- Closes the rear of a joint drive's motor housing and holds the rotor's rear bearing. Datum: the housing's rear end, forward positive.
- Housing: 88 mm outside, 78 mm bore with a 0.4 mm chamfer at its mouth, four M2.5 threads on an 83 mm circle at 40, 140, 220 and 320°.
- Bearing: 13 mm outside, 5 mm wide, from −1 to +4 mm. It arrives already on the rotor and must go in without force.
- Encoder magnet: 6 mm across, on the end of the rotor's shaft, from −3 to −1 mm. It turns, and the driver board reads it, so nothing may stand between them.
- Windings start at +1.5 mm, between 59 and 74 mm diameter. The turning rotor starts at +4.25 mm.
- Driver board: 77.6 mm across, front face at −3.5 mm, with parts on that face. It may be touched only outside 75 mm diameter. A cover presses on it from behind.
- Three motor leads, 1.2 mm thick, pass at 250, 270 and 290° on a 64 mm circle.
- Load: half of a 0.2 kg rotor at 4,200 rpm, about 10 N in a tenfold jolt.
- 520 a year.

The bearing must sit true to the housing bore, so the shield is turned from 7075 and then drilled. A 77.96 mm spigot, 1 mm long, centres it in the 78 mm bore. Between the bore's 0.4 mm chamfer and its own of 0.3 mm, 0.3 mm of it guides; that is enough, as the screws then hold the shield.

The load is only 10 N, so a 2 mm web is enough. Its front face at +1 mm stays 0.5 mm clear of the windings. A 17 mm boss carries the bearing seat forward to +4 mm, which supports the full 5 mm width and stops 0.25 mm short of the rotor. The seat is 13.02 mm: the bearing slides in and retaining compound fills the gap.

Behind the web, a 75 mm recess, 2.5 mm deep, leaves room for the board's parts. The rim around it, 3.5 mm thick, is the ledge on which the board is clamped. The leads get 3.4 mm holes and the cover's screws 2.9 mm holes. The part is anodised.

The model, in FreeCAD:

```python
"""End shield 86. The part's z = 0 is the housing's rear end, and z points forward, to the drive's output."""

import math
import FreeCAD as App
import Part
from FreeCAD import Vector

CLEARANCE = {2: 2.4, 2.5: 2.9, 3: 3.4, 4: 4.5, 5: 5.5, 6: 6.6, 8: 9}  # ISO 273
BALL_BEARINGS = {684: (4, 9, 4), 686: (6, 13, 5), 6900: (10, 22, 6)}  # ISO 15: bore, outside, width
PLAY = 0.04
FAR = 400

d = 88
stator = 78
lead_circle = 64
rotor_bearing = 686
cover_circle = 83
cover_screw = 2.5
cover_angles = (40, 140, 220, 320)
LEAD_ANGLES = (250, 270, 290)
SHIELD = 3.5
BOARD_LEDGE = 1.5


def polar(d, angles):
    return [(d / 2 * math.cos(math.radians(a)), d / 2 * math.sin(math.radians(a))) for a in angles]


def holes(shape, d, points, start=-FAR, end=FAR):
    return shape.cut([Part.makeCylinder(d / 2, end - start, Vector(x, y, start)) for x, y in points])


def turned(*points):
    """Revolves a half section of (diameter, z) or (diameter, z, chamfer) about z."""
    at, section = [Vector(p[0] / 2, 0, p[1]) for p in points], []
    for k, p in enumerate(points):
        section += [at[k] + (at[j % len(at)] - at[k]).normalize() * p[2] for j in (k - 1, k + 1)] if len(p) > 2 else [at[k]]
    face = Part.Face(Part.makePolygon(section + section[:1]))
    return face.revolve(Vector(0, 0, 0), Vector(0, 0, 1), 360)


_, seat, width = BALL_BEARINGS[rotor_bearing]
recess = stator - 2 * BOARD_LEDGE
shield = turned(
    (seat + PLAY / 2, width - 1, 0.3), (seat + 4, width - 1), (seat + 4, 1),
    (stator - PLAY, 1, 0.3), (stator - PLAY, 0),
    (d, 0, 0.5), (d, -SHIELD, 0.5),
    (recess, -SHIELD), (recess, -1), (seat + PLAY / 2, -1))
shield = holes(shield, CLEARANCE[cover_screw], polar(cover_circle, cover_angles))
shield = holes(shield, 3.4, polar(lead_circle, LEAD_ANGLES))

result = shield
Part.show(result)
```
